- A drone's camera turns between two hollow cheeks. This piece closes a cheek's outer side, left or right alike; 100,000 a year.
- Datum: the cheek's outer face, z 0, outward positive; tilt axis at x 0, x pointing aft.
- Cheek outline: an oblong 16 mm high, its end arcs centred at x 0 and x 8. Its hollow is 13.6 mm high at the mouth, about the same centres, and narrows inward with 1° of draft.
- On the tilt axis, a gearmotor's rear (one side) or an axle's end (the other) lies at z −1.2 and must not creep outward.
- Other parts in the hollow reach up to z −1.4, and thin leads pass aft of the axis.
- It may stand out by 2 mm. Only light knocks act on it.

The same cap serves both sides if it is symmetrical about its long axis, and the motor's and axle's ends lie at the same depth. One mould then makes both.

It is an ABS plate 1.2 mm thick and 15.2 mm high, set back 0.4 mm from the cheek's edge all round so that a small mismatch does not show. A 0.5 mm chamfer breaks its outer edge.

A ring on the inside, 13.45 mm high and 0.95 mm thick, enters the 13.6 mm hollow and locates the cap for gluing. It is only 1 mm deep and so stays 0.4 mm short of the parts inside. It is a ring and not a solid plug, which leaves room for the leads and keeps thick plastic from behind most of the face. Faint sink marks can still show opposite the ring, which has 79% of the plate's thickness, and opposite the peg, which has 150%; about 60% is the usual limit. A fine spark-eroded texture on the face makes them hard to see.

A 1.8 mm peg on the tilt axis reaches z −1.15. That leaves 0.05 mm to the motor or axle: as drawn, no rubbing, and no creep beyond that. But the moulded lengths of cheek, axle and peg can together miss by more than 0.05 mm, and the cap would then press on the axle or not seat. So the peg's hole in the mould is to be cut 0.1 mm shallow, and deepened to suit once the first mouldings are measured.

CAD program (OpenSCAD, mm):

```openscad
// Cheek cap. The origin lies midway between the end arcs, so the tilt axis is at x -4; z is as in the brief.

$fn = 96;

WALL = 1.2;
DRAFT = 1;
CHEEK_R = 8;
CHEEK_LONG = 8;
CHEEK_OUT = 17;
TILT_LONG = 21;
TILT_FACE = -5.2;
CHAMFER = 0.5;
eps = 0.01;

function lean(height, angle = DRAFT) = abs(height) * tan(angle);

// A boss along z, below its root: d across at its tip, wider toward its root.
module peg(x, y, d, root, tip, draft = 0.6) {
    high = root - tip + eps;
    translate([x, y, tip])
        cylinder(h = high, r1 = d / 2, r2 = d / 2 + lean(high, draft));
}

module slot(long, width) {
    hull()
        for (x = [-long / 2, long / 2])
            translate([x, 0]) circle(d = width);
}

module plate(long, r, high, c) {
    hull()
        for (x = [-long / 2, long / 2])
            translate([x, 0, 0]) {
                cylinder(h = high - c, r = r);
                cylinder(h = high, r = r - c);
            }
}

union() {
    plate(CHEEK_LONG, CHEEK_R - 0.4, WALL, CHAMFER);

    translate([0, 0, -1])
        linear_extrude(height = 1 + eps)
            difference() {
                slot(CHEEK_LONG, 2 * (CHEEK_R - WALL) - 0.15);
                slot(CHEEK_LONG, 2 * (CHEEK_R - WALL) - 2.05);
            }

    peg(-CHEEK_LONG / 2, 0, 1.8, 0, TILT_FACE + TILT_LONG + 0.05 - CHEEK_OUT);  // the gearmotor's end, or the axle's, stops on it
}
```
